This part forms either end of a spraying drone's fuselage; 6,000 are needed a year. From the aircraft's centre, with y toward the end and z = 0 at the seats, two 40 x 50 mm beams lie at x = ±150 and end at y = 290. Three 50 mm square arm roots start at (0, 415), along y, and at (±122, 374), 10° off the x axis; a plate covers all at z = 50. Dowels with 9.96 mm spigots stand at (±158, 232), (±158, 275), (±140, 365), (±204, 376), (-12, 432) and (-12, 475), and a side arm brings 155 N m. A 160 x 96 mm board centred on (0, 322) has holes at (±30, 280) and (±30, 364). Pump brackets hang from (±63, 259), (±63, 303), (±119, 259) and (±119, 303), and a canopy is held at (±72, 446, 67) and (±192, 334, 55). M4 screws also hold the plate at (±66, 421). Flow meters hang from (±85, 352) and (±85, 394), and a hose tee from (0, 414, -34.5). Wires and hoses pass the floor in 18 mm grommet holes at (±58, 400), (±101, 338) and (±143, 324), and the battery's leads pass the inner wall at (±20, 270, 26). At the nose, the tank comes up to y = 211. Spray and washing water reach it.

The tray must hold five members in line and pass 155 N m into them, yet also carry boards and pumps. Moulded PA6-GF30 does this in one piece, and one mould serves both ends because every post is there on both.

The floor is 3 mm thick. Drafted ribs, 3.4 mm thick and 42 mm high, form channels with 0.2 mm clearance beside each root and guide it in. Sideways the dowels hold it: their spigots have only 0.04 mm of play, so the root doesn't reach the ribs. Under each dowel a 1.5 mm pad thickens the floor to 4.5 mm, where the bolts' load comes in. The ten 10 mm dowel holes are drilled in a jig after moulding, so shrinkage can't shift their pattern.

The canopy posts are hollow, which avoids thick lumps that would sink. An apron reaches to y = 211.5 and carries the pump brackets' screws at y = 259. Board bosses stand 12 mm above the floor, clear of its low ribs, and 3 mm weep holes let water out of the middle, down to these 4 mm ribs. The ribs also close off ten cells on each side. Without an outlet, four outboard of the beam and five beside the end root would hold water 42 mm deep, up to the top of the ribs round them, and one on the apron, between x = 76 and 97, would hold 7 mm. So each has its own 3 mm hole in its floor.

The model, in build123d:

```python
"""Tray. Ribbed end of the fuselage, with channels for three arm roots and both beams.
Here z is measured from the ground, and the seats lie at z = 565."""

import math
from build123d import *

ROTOR_CIRCLE, ARM_Z, ARM_SWEEP = 1014, 590, 10
ROOT_END = {"front": 768, "rear": 768, "end": 599}  # rotor to the root's inner end
ROOT_BOLTS = {"front": (752, 687), "rear": (752, 687), "end": (582, 539)}
ROOT_SIDE = 50
ROOT_BOLT_Y = 12
FLOOR_Z, FLOOR_T, TRAY_H, RIB_T = 562, 3, 42, 3.4
DECK_Z = FLOOR_Z + FLOOR_T
BEAM_H = 50
BEAM_END = 290
BEAM_TOP = DECK_Z + BEAM_H
BEAM_BOLT_X = 158
BEAM_BOLTS = (232, 275)
DOWEL_PAD = 1.5
DOWEL_HOLE = 10
ARCH_POST = (66, 421)
TRAY_PLAN = [(125, 268), (125, 216), (174, 216), (174, 262), (225.5, 342), (211.5, 421), (144, 428), (67, 489)]
APRON = [(70, 211.5), (119, 211.5), (126, 216), (126, 269), (52, 269), (52, 245)]  # carries the pumps, and stops the tank forward
TOWERS = [(72, 446, 632), (192, 334, 620)]  # x, y, top
LEAD_GROMMET, HOSE_GROMMET, WALL_GROMMET, GROMMET_HOLE, KEYHOLE = (101, 338), (143, 324), (20, 591), 18, 12
WEEP_HOLES = [(100, 280), (95, 410),  # the middle; then one for each closed cell: on the apron, outboard of the beam, and beside the end root
              (86, 240), (182, 300), (180, 322), (180, 345), (208, 348), (38, 433), (38, 456), (38, 477), (60, 466), (105, 435)]
TIE_Z, TIE_RIBS = 590, [(110, 368.5, ARM_SWEEP), (-110, 368.5, -ARM_SWEEP), (-24, 405, 30), (98, 322, 180), (-98, 322, 180)]  # x, y, heading
BOARD_Y = 322
BOARD_Z = 577
BOARD_HOLES = [(x, y) for x in (-30, 30) for y in (-42, 42)]
TEE_Y = 400
TEE_Z = 529
TEE_EAR = 14
METER_X = 85
METER_Y = 373
METER_EAR = 21
ARM_GROMMET = (58, TEE_Y)
PUMP_X = 91
PUMP_Y = -313
PUMP_BACK = 27
BRACKET_T = 2
BRACKET_SCREWS = [(x, y) for x in (-28, 28) for y in (-19, 25)]
CUT = Mode.SUBTRACT
SIDES = (1, -1)


def sin(a):
    return math.sin(math.radians(a))


def cos(a):
    return math.cos(math.radians(a))


def tan(a):
    return math.tan(math.radians(a))


def outline(points, r=0):
    """A polygon; a third number on a point is that corner's radius."""
    face = Face(Wire.make_polygon([(p[0], p[1], 0) for p in points]))
    if face.normal_at().Z < 0:
        return outline(points[::-1], r)
    for p in points:
        if radius := (p[2] if len(p) > 2 else r):
            face = face.fillet_2d(radius, [face.vertices().sort_by_distance((p[0], p[1], 0))[0]])
    return face


def oblong(x0, x1, y0, y1, r=0):
    return outline([(x0, y0), (x1, y0), (x1, y1), (x0, y1)], r)


def both_sides(half):
    return [*half, *[(-p[0], *p[1:]) for p in half[::-1]]]


def inset(points, by):
    """The anticlockwise polygon with each side moved in."""
    moved = []
    for a, b, c in zip([points[-1], *points], points, [*points[1:], points[0]]):
        m, n = (Vector(p[1] - q[1], q[0] - p[0]).normalized() for p, q in ((a, b), (b, c)))
        shift = (m + n) * (by / (1 + m.dot(n)))
        moved.append((b[0] + shift.X, b[1] + shift.Y))
    return moved


def drafted(points, z0, z1, draft):
    """A prism on an anticlockwise polygon, which narrows from z0 to z1."""
    ends = ((points, z0), (inset(points, abs(z1 - z0) * tan(draft)), z1))
    low, high = ([(x, y, z) for x, y in ring] for ring, z in ends)
    sides = [[low[k - 1], low[k], high[k], high[k - 1]] for k in range(len(points))]
    return Solid(Shell([Face(Wire.make_polygon(ring)) for ring in (low, high, *sides)]))


def wall(a, b, z0, z1, t=RIB_T):
    """A drafted rib from a to b."""
    n = Vector(a[1] - b[1], b[0] - a[0]).normalized() * (t / 2)
    return drafted([(p[0] + s * n.X, p[1] + s * n.Y) for p, s in ((a, -1), (b, -1), (b, 1), (a, 1))], z0, z1, 0.6)


def pad(sketch, start, end, plane=Plane.XY, draft=0, mode=Mode.ADD):
    """Extrudes a sketch along the plane's normal, from start to end."""
    face = plane.offset(start) * sketch
    extrude(face if end > start else -face, abs(end - start), taper=draft, mode=mode) if not draft else add(tapered(face, plane.z_dir * (end - start), draft), mode=mode)


def tapered(face, way, angle):
    solid = Solid.extrude(face, way)
    sides = [f for f in solid.faces() if abs(f.normal_at().dot(way.normalized())) < 0.5]
    return solid.draft(sides, Plane(face.center(), z_dir=way), angle)


def round_bar(a, b, d, d2=None):
    way = Vector(b) - Vector(a)
    on = Plane(a, z_dir=way)
    return Solid.make_cone(d / 2, d2 / 2, way.length, on) if d2 else Solid.make_cylinder(d / 2, way.length, on)


def bosses(points, z0, z1, d, d2=None, mode=Mode.ADD):
    add([round_bar((x, y, z0), (x, y, z1), d, d2) for x, y in points], mode=mode)


def bores(points, z0, z1, d, d2=None):
    bosses(points, z0, z1, d, d2, CUT)


def mirrored(points):
    return [(s * x, y) for s in SIDES for x, y in points]


def point(frame, *p):
    return tuple(round(v, 3) for v in (frame * Pos(*p)).position)


def way(frame, *v):
    return tuple(round(c, 6) for c in (frame * Pos(*v)).position - frame.position)


def drive_frame(bearing, heading):
    return Pos(ROTOR_CIRCLE * cos(bearing), ROTOR_CIRCLE * sin(bearing), ARM_Z) * Rot(0, 0, heading)


WALL_HOLES = [((s * WALL_GROMMET[0], TRAY_PLAN[0][1], WALL_GROMMET[1]), (0, 1, 0), GROMMET_HOLE, 11) for s in SIDES]
TIE_FRAMES = [Pos(x, y, TIE_Z) * Rot(0, 0, heading) for x, y, heading in TIE_RIBS]
WALL_HOLES += [(point(frame, 0, -1.5, -5.5), way(frame, 0, 1, 0), 6, 5) for frame in TIE_FRAMES]
DOWELS = [*mirrored([*[point(drive_frame(30, ARM_SWEEP), -x, -ROOT_BOLT_Y, 0)[:2] for x in ROOT_BOLTS["rear"]], *[(BEAM_BOLT_X, y) for y in BEAM_BOLTS]]),
          *[(-ROOT_BOLT_Y, ROTOR_CIRCLE - x) for x in ROOT_BOLTS["end"]]]
WALL_HOLES += [((x, y, FLOOR_Z - DOWEL_PAD), (0, 0, 1), DOWEL_HOLE, 9) for x, y in DOWELS]


def drilled(holes):
    add([round_bar(at, Vector(at) + Vector(along) * depth, d) for at, along, d, depth in holes], mode=CUT)


drilled_wall = True

side, top, web_x = drive_frame(30, ARM_SWEEP), DECK_Z + TRAY_H, TRAY_PLAN[2][0] - RIB_T / 2 - 0.2
gap = ROOT_SIDE / 2 + 0.2 + RIB_T / 2
rim = inset(both_sides(TRAY_PLAN), RIB_T / 2 + 0.2)
near, far = ([point(side, x, y, 0)[:2] for x in (-ROOT_END["rear"], -674)] for y in (-gap, gap))
cross_y = ROTOR_CIRCLE - ROOT_END["end"] + 5
tall = [(rim[0], rim[1]), (rim[2], (web_x, 355)), ((web_x, 286), (187, 286)), ((187, 286), rim[4]), (rim[4], near[1]), (rim[6], point(side, -738, gap, 0)[:2]), (rim[6], rim[7]), (rim[7], (gap, rim[7][1])),
        near, far, ((gap, cross_y), (gap, rim[7][1])), ((gap, cross_y), (108, cross_y)), ((108, cross_y), far[0]), (rim[0], (rim[0][0], BEAM_END))]
half = [((gap, 446), (65, 446)), ((76.5, 451.5), (89.5, 468)), ((48, cross_y), (48, rim[7][1])), ((gap, 467), (48, 467)),
        ((web_x, 312), (203, 312)), ((192, 341), (192, 358.5)), ((192, 312), (192, 327)), ((web_x, 334), (185, 334)), ((71, 212.9), (118, 212.9)), *[((x, 213), (x, 236)) for x in (76, 97)]]
low = [((0, y), (x, y)) for y, x in ((312, 126), (352, 118), (376, 98))] + [((x, rim[0][1]), (x, cross_y)) for x in (44, 76)]
pump_screws = [(PUMP_X + x, -PUMP_Y - PUMP_BACK - BRACKET_T - y) for x, y in BRACKET_SCREWS]
apron = [*[((x, 235), (x, rim[0][1])) for x in (76, 97)], *[((x, y), (x, 312)) for x, y in pump_screws[1::2]]]
meter_screws = mirrored([(METER_X, METER_Y + s * METER_EAR) for s in SIDES])
tee_post, ear = [(0, TEE_Y + TEE_EAR)], TEE_Z + 1.5
board_screws = [(x, BOARD_Y + y) for x, y in BOARD_HOLES]
with BuildPart() as tray:
    pad(outline(both_sides(TRAY_PLAN)), FLOOR_Z, DECK_Z)
    for s in SIDES:
        pad(outline([(s * x, y) for x, y in APRON]), FLOOR_Z, DECK_Z)
    bosses(DOWELS, FLOOR_Z, FLOOR_Z - DOWEL_PAD, 26, 20)
    add(wall(rim[-1], rim[0], DECK_Z, top))
    for ribs, z, t in ((tall, top, RIB_T), (half, DECK_Z + 30, 2.4), (apron, DECK_Z + 7, 2.2), (low, DECK_Z + 4, 2.2)):
        add([wall((s * a[0], a[1]), (s * b[0], b[1]), DECK_Z, z, t) for a, b in ribs for s in SIDES])
    add([wall(point(frame, -6, 0, 0), point(frame, 6, 0, 0), DECK_Z, TIE_Z, 3) for frame in TIE_FRAMES])
    bosses(mirrored({tuple(p) for rib in tall[2:] for p in rib}), DECK_Z, top, RIB_T + 0.3, RIB_T - 0.7)
    for x, y, z, screw in (*[(*tower, 3.4) for tower in TOWERS], (*ARCH_POST, BEAM_TOP, 4.5)):
        bosses(mirrored([(x, y)]), DECK_Z, z, 17, 14)
        bores(mirrored([(x, y)]), FLOOR_Z, z - 3, 12, 9)
        bores(mirrored([(x, y)]), z - 3, z, screw)
    bosses(mirrored(pump_screws), DECK_Z, DECK_Z + 8, 8.4, 8)
    bores(mirrored(pump_screws), FLOOR_Z, DECK_Z + 8, 3.2)
    bosses(meter_screws, DECK_Z, DECK_Z + 8, 6.9, 6.5)
    bores(meter_screws, FLOOR_Z, DECK_Z + 8, 2.4)
    bosses(tee_post, FLOOR_Z, ear, 11.6, 9)
    bores(tee_post, DECK_Z, ear + 8, 6.4, 4.6)
    bores(tee_post, ear, ear + 8, 2.4)
    bosses(board_screws, DECK_Z, BOARD_Z, 8.5, 8)
    bores(board_screws, DECK_Z, BOARD_Z, 4)
    bores(mirrored([LEAD_GROMMET, HOSE_GROMMET, ARM_GROMMET]), FLOOR_Z, DECK_Z, GROMMET_HOLE)
    bores(mirrored(WEEP_HOLES), FLOOR_Z, DECK_Z, 3)
    for x, z in mirrored([WALL_GROMMET]):  # the battery's leads drop in with their lugs on
        pad(oblong(x - KEYHOLE / 2 - 0.2, x + KEYHOLE / 2 + 0.2, rim[0][1] - 4, rim[0][1] + 4), top, z + 4, draft=1, mode=CUT)
    if drilled_wall:
        drilled(WALL_HOLES)

result = tray.part
```
